On a sewer crawler's camera lift, the two rear links pivot on shoulder screws in the sides of the base. The shoulder is 5.96 mm thick and 6.3 mm long from the base's face, and the screw's head is 11 mm across. The link's outer face, with the end of its 8 mm bronze bush, lies 3 mm from the base, so something must fill the rest of the shoulder. The head has to stay out there, as the folded carrying handle rests on it. The link swings through 68 degrees, by hand and under light load, in dirty water. 400 are needed a year.

The gap between link and screw head is 6.3 - 3 = 3.3 mm. A plain sleeve 3 mm long fills it and leaves 0.3 mm free, so the screw can be pulled tight on its shoulder while the link still swings.

The bore of 6.1 mm slips over the 5.96 mm shoulder. At 9 mm outside, the sleeve covers the end of the 8 mm bush and a narrow ring of the link, yet stays under the 11 mm head.

Sewage rules out plain steel, and 303 stainless cuts freely. The piece is turned, drilled and parted off the bar in one go.

The model, in build123d:

```python
"""Pivot spacer. Fills the shoulder of a rear lower pivot screw, whose head is the bail's rest."""

from build123d import *

BOX_Y = 36.5
TOE_Y = 33.5
PIVOT_D = 6


def outline(points):
    """A face through corners (x, y) or (x, y, radius)."""
    with BuildSketch() as s:
        with BuildLine():
            Polyline(*[p[:2] for p in points], close=True)
        make_face()
        for x, y, r in (p for p in points if len(p) > 2):
            fillet(s.vertices().sort_by_distance((x, y, 0))[0], r)
    face = s.sketch.face()
    return face if face.normal_at().Z > 0 else -face


def turned(profile):
    """A solid about z from a half section of (r, z)."""
    with BuildPart() as p:
        revolve(Plane.XZ * outline(profile), Axis.Z)
    return p.part


def sleeve(bore, d, z0, z1):
    return [(bore / 2, z0), (d / 2, z0), (d / 2, z1), (bore / 2, z1)]


PIVOT_SPACER = sleeve(PIVOT_D + 0.1, 9, 0, BOX_Y - TOE_Y)

with BuildPart() as p:
    add(turned(PIVOT_SPACER))

result = p.part
```
